This member ties together the two side members of a small vehicle's welded steel frame, whose inner faces are 334 mm apart, and supports the deck plate on its top; the side members reach 44 mm below that top. Measured from its middle and its top, a battery housing is fixed to one upright face by M5 screws at 50 and 145 mm to each side, 20 mm down, and up to three 5 mm signal leads must cross it at 110 mm to each side. In the worst case 2.45 kN stands on its middle 250 mm; use is indoors, and 80 are needed a year.

The load is modest, so the screws decide the wall. I use 40 x 40 x 5 mm S235 box tube, sawn square to 334 mm and welded between the side members.

With the ends taken as pinned, the moment is 2,450 x (334/4 - 250/8) = 128 N m. On a section modulus of about 6,600 mm³ that is 19 MPa. A thinner wall would carry it, but 5 mm gives each M5 screw a full diameter of thread without nuts or inserts.

The four tapped holes go through one wall only. The two cable ways are 20 mm holes through both upright walls, which leaves room for a grommet. They lie at mid-height, where bending stress is lowest. The tube is powder-coated after welding, with its threads masked.

CAD program (build123d, mm):

```python
"""Cross tube. It lies along Y, with the origin at mid-length on its axis: its top is z = 20, and the battery housing's face is x = -20."""

from build123d import *

DECK_W = 500
SHEET = 2
SKIRT_GAP = 1  # between the deck's folded-down edge and the welded frame
FRAME_Y = DECK_W / 2 - SHEET - SKIRT_GAP
SIDE_W = 80
WALL, TUBE_R = 5, 7  # a full diameter of thread for M5
CROSS_L = 2 * (FRAME_Y - SIDE_W)
CROSS_W, CROSS_H = 40, 40
WAY_Y, WAY_D = 110, 20  # ways for the signal leads through the cross tubes
BOX_SCREWS_Y = (-145, -50, 50, 145)
CUT = Mode.SUBTRACT


def tube_section(w, h, wall):
    with BuildSketch() as section:
        RectangleRounded(w, h, TUBE_R)
        RectangleRounded(w - 2 * wall, h - 2 * wall, TUBE_R - wall, mode=CUT)
    return section.sketch


CROSS_HOLES = [(5, (-CROSS_W / 2, y, 0), (1, 0, 0)) for y in BOX_SCREWS_Y]


def wall_holes(holes, wall):
    with BuildPart() as drills:
        for d, place, way in holes:
            with Locations(Plane(place, z_dir=way)):
                Cylinder(d / 2, 2 * wall + 2)
    return drills.part


with BuildPart() as tube:
    with BuildSketch(Plane.XZ):
        add(tube_section(CROSS_W, CROSS_H, WALL))
    extrude(amount=CROSS_L / 2, both=True)
    add(wall_holes(CROSS_HOLES, WALL), mode=CUT)
    with Locations((0, WAY_Y), (0, -WAY_Y)):
        Cylinder(WAY_D / 2, CROSS_W, rotation=(0, 90, 0), mode=CUT)

result = tube.part
```
